At the rear of our 230 V fan motor is a round chamber where the cable's cores are spliced to the windings. It needs a lid that keeps fingers off the splices and dust out of the rear bearing's tube, which opens in the middle of the chamber.

Take the chamber's ledge as datum. The lid lies in a recess 92.8 mm across at the ledge and 2.5 mm deep, and the ledge begins at 89.4 mm. The tube's end is level with the ledge, 36 mm across outside, with a 29.6 mm mouth that narrows slightly inward. The shaft's end turns 7.5 mm below the ledge. Two bosses, also level, have M3 threads 20 mm either side of the axis.

The recess's outer end enters the customer's bracket, so nothing but the 0.1 mm rating label may stand out of it. The label is a T with a 48 × 30 mm stem, lying between the threads. A separate clamp takes any cable pull. Air is −20 to +70 °C, with condensation. Plan on 20,000 a year.

Everything outside has to stay flush, so the lid is a flat disc that fills the 2.5 mm recess. It is 92 mm across, which leaves 0.4 mm all round at the ledge and still rests on 1.3 mm of it.

The thickness also suits the screws. An M3 countersink 6.72 mm wide over a 3.4 mm hole is (6.72 − 3.4) / 2 = 1.66 mm deep, so 0.84 mm of straight hole remains under it. The heads end level with the face, and the label lies flat between them.

Inside, a collar stands 3 mm into the bearing tube's mouth, about 0.5 mm clear all round. Dust that gets past the flat joint has to turn a corner to reach the bearing. The collar ends 4.5 mm short of the shaft.

The lid closes off live splices, so I choose an insulating, flame-retardant grade: PA6 with 30% glass. At 20,000 a year an injection mould pays. The edge and the collar are drafted, and a two-plate mould without slides is enough.

The model, in OpenSCAD:

```openscad
// Terminal cover. Its outer face is at z = 0 and z points into the chamber;
// the face that rests on the ledge is at z = cover_t.

$fn = 192;

rear_d = 28;
cover_d = 92;
cover_t = 2.5;
cover_pitch = 40;
cover_holes = [for (side = [1, -1]) [0, side * cover_pitch / 2]];
hole_d = 3.4;
sink_d = 6.72;
fillet_steps = 12;
eps = 0.01;

collar = rear_d / 2 + 0.1;  // keeps dust out of the bearing tube

function xy(c) = [c[0], c[1]];
function unit(v) = v / norm(v);

// Points of an arc of radius r that rounds corner p between a and b.
function fillet(a, p, b, r) =
    let (
        u = unit(a - p),
        v = unit(b - p),
        half = acos(u * v) / 2,
        centre = p + unit(u + v) * r / sin(half),
        middle = atan2(p[1] - centre[1], p[0] - centre[0]),
        sweep = sign(cross(u, v)) * (90 - half)
    )
    [for (i = [0 : fillet_steps])
        let (angle = middle + sweep * (1 - 2 * i / fillet_steps))
        centre + r * [cos(angle), sin(angle)]];

// A solid of revolution from corners [r, z] or [r, z, fillet radius].
module turned(corners) {
    n = len(corners);
    rotate_extrude()
        polygon([
            for (i = [0 : n - 1])
                let (c = corners[i])
                each len(c) == 3
                    ? fillet(xy(corners[(i + n - 1) % n]), xy(c),
                             xy(corners[(i + 1) % n]), c[2])
                    : [c]
        ]);
}

// Screw hole with a 90 degree countersink, open at the outer face.
module countersunk_hole() {
    translate([0, 0, -eps]) {
        cylinder(d = hole_d, h = cover_t + 2 * eps);
        cylinder(r1 = sink_d / 2 + eps, r2 = hole_d / 2,
                 h = (sink_d - hole_d) / 2 + eps);
    }
}

difference() {
    turned([
        [0, 0],
        [cover_d / 2 - 0.1, 0],
        [cover_d / 2, cover_t],
        [collar + 0.2, cover_t, 0.4],
        [collar, cover_t + 3],
        [collar - 1.2, cover_t + 3],
        [collar - 1.4, cover_t, 0.6],
        [0, cover_t]
    ]);
    for (p = cover_holes)
        translate(p) countersunk_hole();
}
```
